This is the fixed core of a drone's outrunner motor, which is used upright and hanging. Heights are from the mount's face, which has a 50 mm pilot bore and four M6 threads on a 72 mm circle. The stator, 100 mm in bore and 28 mm long, sits from 26 to 54 mm; its windings reach down to 20.5 mm, and the magnet ring turning round it, 158 mm across, to 22 mm. Two 6004 bearings (20 × 42 × 12 mm) guide the shaft, one from −3 to 9 mm, the other from 37 to 49 mm. Three phase leads of 7 mm leave in one tight bundle at 61 mm radius. The rotor pulls or pushes with 590 N, and peak torque is 40 N m. The stator's heat must get out, and rain must not stay inside. Eight per aircraft: 480 a year.

Bearing seats, pilot and stator seat must share one axis, so it is turned from 6061, which also carries heat well, then milled and anodised.

Thrust comes from either side. The upper bearing is therefore held between a shoulder and a circlip, while the lower one has a slip fit and 1 mm to float. The stator is bonded on: 40 N m over its seat is only 0.09 MPa of shear.

Heat flows down into a rim 156 mm across, cut into fins by 20 slots 12 mm wide. The rim ends at 19 mm, 1.5 mm short of the windings. One slot is widened to 16 mm for the leads.

Four pockets between 4 mm ribs save weight. Their 6 mm floor takes the M6 screws. In an upright motor they would hold water, so a 4 mm hole drains each into a slot.

CAD program (CadQuery, mm):

```python
"""Stator carrier."""

import cadquery as cq

CLEAR = {3: 3.4, 4: 4.5, 5: 5.5, 6: 6.6, 8: 9}  # ISO 273 clearance holes
LEAD_IN = 0.5
DRAIN_D = 4
MOUNT = 88
LEAD_R = 61
PILOT_D, PILOT_H, MOTOR_PCD = 50, 3, 72
CARRIER_D, CARRIER_CONE, CARRIER_RIM, CARRIER_H, CARRIER_FLOOR, CARRIER_STEP_D = 156, 16, 19, 54, 6, 105
POCKET_IN, POCKET_OUT, POCKET_RIB, POCKET_R = 25, 46.5, 4, 8.5
FINS, FIN_SLOT, FIN_ROOT, LEAD_SLOT = 20, 12, 59, 16
POCKET_DRAIN_Z, POCKET_DRAIN_SLOT = 8.5, 2  # each pocket drains into that slot between the fins
BEARING_D = 42
BEARING_W = 12
BEARING_SHOULDER = 37
CLIP_Z = 49
CLIP_GROOVE_D = 44.5
CLIP_GROOVE = 1.85
FLOAT = 1
STATOR_BORE = 100
STATOR_Z = 26
GLUE_GAP = 0.04
PILOT_FIT, BEARING_PRESS, BEARING_SLIP = 0.06, 0.01, 0.02  # the fixed bearing's seat is K7, the floating one's H7


def carrier_profile():
    """Outside from the pilot up, and the bore from the top down."""
    pilot, seat, bore, rim = (PILOT_D - PILOT_FIT) / 2, STATOR_BORE / 2 - GLUE_GAP, (BEARING_D - BEARING_PRESS) / 2, CARRIER_D / 2
    outside = [(pilot - LEAD_IN, -PILOT_H), (pilot, LEAD_IN - PILOT_H), (pilot, 0), (MOUNT / 2, 0), (rim, CARRIER_CONE), (rim, CARRIER_RIM), (CARRIER_STEP_D / 2, CARRIER_RIM),
               (CARRIER_STEP_D / 2, STATOR_Z), (seat, STATOR_Z), (seat, CARRIER_H - LEAD_IN), (seat - LEAD_IN, CARRIER_H)]
    slip, floor = (BEARING_D + BEARING_SLIP) / 2, BEARING_W + FLOAT - PILOT_H
    inside = [(bore + LEAD_IN, CARRIER_H), (bore, CARRIER_H - LEAD_IN), (bore, CLIP_Z - BEARING_W), (BEARING_SHOULDER / 2, CLIP_Z - BEARING_W),
              (BEARING_SHOULDER / 2, floor), (slip, floor), (slip, LEAD_IN - PILOT_H), (slip + LEAD_IN, -PILOT_H)]
    return outside, inside


def carrier_pocket():
    quarter = cq.Workplane("XY").box(CARRIER_D, CARRIER_D, CARRIER_H, centered=False).translate((POCKET_RIB / 2, POCKET_RIB / 2, CARRIER_FLOOR))
    return (
        cq.Workplane("XY", origin=(0, 0, CARRIER_FLOOR))
        .circle(POCKET_OUT)
        .circle(POCKET_IN)
        .extrude(CARRIER_H)
        .intersect(quarter)
        .edges("|Z")
        .fillet(POCKET_R)
    )


outside, inside = carrier_profile()
part = cq.Workplane("XZ").polyline(outside + inside).close().revolve(360, (0, 0, 0), (0, 1, 0))
part = part.cut(cq.Workplane("XY", origin=(0, 0, CLIP_Z)).circle(CLIP_GROOVE_D / 2).extrude(CLIP_GROOVE))

pocket = carrier_pocket()
for k in range(4):
    part = part.cut(pocket.rotate((0, 0, 0), (0, 0, 1), 90 * k))

# the wider lead slot takes the place of the fin slot on -x
pitch = 360 / FINS
fin_slots = (
    cq.Workplane("XY")
    .polarArray(CARRIER_D / 2, 180 + pitch, 360 - 2 * pitch, FINS - 1)
    .slot2D(CARRIER_D - 2 * FIN_ROOT + FIN_SLOT, FIN_SLOT)
    .extrude(CARRIER_RIM)
)
lead_slot = (
    cq.Workplane("XY")
    .center(-CARRIER_D / 2, 0)
    .slot2D(CARRIER_D - 2 * LEAD_R + LEAD_SLOT, LEAD_SLOT)
    .extrude(CARRIER_RIM)
)
part = part.cut(fin_slots).cut(lead_slot)

motor_holes = cq.Workplane("XY").polarArray(MOTOR_PCD / 2, 45, 360, 4).circle(CLEAR[6] / 2).extrude(CARRIER_H, both=True)
part = part.cut(motor_holes)

drain = cq.Workplane("YZ", origin=(FIN_ROOT, 0, POCKET_DRAIN_Z)).circle(DRAIN_D / 2).extrude(-(FIN_ROOT - POCKET_OUT + 2))
for k in range(4):
    part = part.cut(drain.rotate((0, 0, 0), (0, 0, 1), POCKET_DRAIN_SLOT * pitch + 90 * k))

result = part
```
